Between a worm gearmotor and the feed rotor of a tennis ball feeder, this part passes on up to 4.5 N m at 5 rpm and keeps 5.5 N m of tilt away from the gearbox. Heights are from the gearbox's mounting face, on the shaft's axis. The shaft is 8 mm, 7 over its flat, both less 0.03 for play, and ends at 28; a 14 mm collar round it ends at 3. The gearbox can shift 0.25 sideways until the shaft has centred it in this part, and is then screwed down. Two ball bearings, 17 x 26 x 5 with inner rings 19.9 across, sit in a fixed housing from 7.5 to 12.5 and from 46 to 51. The rotor comes down with two 12.6 mm square feet, 28 apart, their undersides at 60.5, each with an M4 screw reaching 7 mm further. A rib joins the feet, its underside at 61.5; beside them the rotor's other ribs leave room 41 across and up to 63.6. The rotor must lift off from above while the hub stays put. Quantity: 10,000 a year.

Turning suits a part whose accuracy is all round one axis, and aluminium 6061 is strong enough: 4.5 N m on a lever of 1.8 mm presses 2.5 kN on half the flat, 2.6 by 24 mm, about 40 MPa.

The stem is 17 mm, made 0.01 over for the upper ring and 0.01 under below it, so that one ring is tight and the other slides on. A shoulder of 19.6 mm rests on the upper inner ring without touching the seal. A groove at the lower end takes a 17 mm circlip, which keeps the hub in place when the rotor is off.

The D-shaped bore is broached 24 mm deep and opens to a 9 mm hole above. The flange is 40 mm across and 11 mm thick. A milled slot, 12.8 wide and 3 deep, drives the rotor's feet by its flanks, so the two M4 screws only clamp.

The part in FreeCAD (millimetres):

```python
"""Hub, upright, from its lower end, which lies 4 mm above the gearbox's mounting face.
COLUMN_FOOT and COLUMN_TOP, the ends of the bearings' housing, count from 5.5 mm above that face."""

import FreeCAD as App
import Part
from FreeCAD import Vector
from math import radians, sqrt, tan

BEARING = (17, 26, 5)
STEM_GRIP = 0.01
STEM_PLAY = 0.01
COLUMN_FOOT = 2
COLUMN_TOP = 45.5
SHAFT_D = 8
SHAFT_FLAT = 7
HUB_END, HUB_SHOULDER_D, HUB_SHOULDER_H, HUB_FLANGE_D, HUB_FLANGE_T, HUB_CHAMFER, HUB_ROOT_R = 3.5, 19.6, 1.5, 40, 11, 0.5, 0.6
HUB_SLOT_W, HUB_SLOT_DEPTH, HUB_SCREW_PITCH, HUB_D_LENGTH, HUB_BORE_D = 12.8, 3, 28, 24, 9
GROOVE_D = 16.2
GROOVE_W = 1.1
END_FLOAT = 0.1
HUB_SEAT_Z = HUB_END + COLUMN_TOP - COLUMN_FOOT
HUB_TIGHT_Z = HUB_SEAT_Z - BEARING[2]
HUB_H = HUB_SEAT_Z + HUB_SHOULDER_H + HUB_FLANGE_T
GROOVE_ZS = (HUB_END - END_FLOAT - GROOVE_W, HUB_SEAT_Z - GROOVE_W)  # for the circlip, and as the shoulder's relief


def polyline(corners):
    """The edges that join (r, z) corners, in the XZ plane."""
    return Part.makePolygon([Vector(r, 0, z) for r, z in corners]).Edges


c, stem, shoulder, flange, under = HUB_CHAMFER, (BEARING[0] - STEM_PLAY) / 2, HUB_SHOULDER_D / 2, HUB_FLANGE_D / 2, HUB_H - HUB_FLANGE_T
mouth, bore, tight = SHAFT_D / 2 + c, HUB_BORE_D / 2, (BEARING[0] + STEM_GRIP) / 2

ROTOR_FIXINGS = [Vector(side * HUB_SCREW_PITCH / 2, 0, under) for side in (1, -1)]

lower = polyline([
    (0, mouth), (mouth, 0), (stem - c, 0), (stem, c), (stem, HUB_TIGHT_Z - c), (tight, HUB_TIGHT_Z), (tight, HUB_SEAT_Z),
    (shoulder, HUB_SEAT_Z), (shoulder, under - HUB_ROOT_R)])
bulge = HUB_ROOT_R * (1 - sqrt(0.5))
root = Part.Arc(
    Vector(shoulder, 0, under - HUB_ROOT_R),
    Vector(shoulder + bulge, 0, under - bulge),
    Vector(shoulder + HUB_ROOT_R, 0, under)).toShape()
upper = polyline([
    (shoulder + HUB_ROOT_R, under), (flange - c, under), (flange, under + c),
    (flange, HUB_H - c), (flange - c, HUB_H), (bore, HUB_H), (bore, HUB_D_LENGTH),
    (0, HUB_D_LENGTH - bore * tan(radians(20))), (0, mouth)])
profile = Part.Face(Part.Wire(lower + [root] + upper))
hub = Part.makeSolid(profile.revolve(Vector(0, 0, 0), Vector(0, 0, 1), 360))

for z in GROOVE_ZS:
    ring = Part.makeCylinder(shoulder, GROOVE_W, Vector(0, 0, z))
    hub = hub.cut(ring.cut(Part.makeCylinder(GROOVE_D / 2, GROOVE_W, Vector(0, 0, z))))

# for the gearmotor's 8 mm D shaft
shaft = Part.makeCylinder(SHAFT_D / 2, HUB_D_LENGTH)
shaft = shaft.cut(Part.makeBox(
    SHAFT_D, SHAFT_D, HUB_D_LENGTH, Vector(-SHAFT_D / 2, SHAFT_D / 2 - SHAFT_FLAT - SHAFT_D, 0)))
hub = hub.cut(shaft)

hub = hub.cut(Part.makeBox(
    HUB_FLANGE_D + 2, HUB_SLOT_W, HUB_SLOT_DEPTH,
    Vector(-(HUB_FLANGE_D + 2) / 2, -HUB_SLOT_W / 2, HUB_H - HUB_SLOT_DEPTH)))

for place in ROTOR_FIXINGS:
    hub = hub.cut(Part.makeCylinder(4 / 2, HUB_FLANGE_T, place))  # M4

result = hub.removeSplitter()
Part.show(result)
```
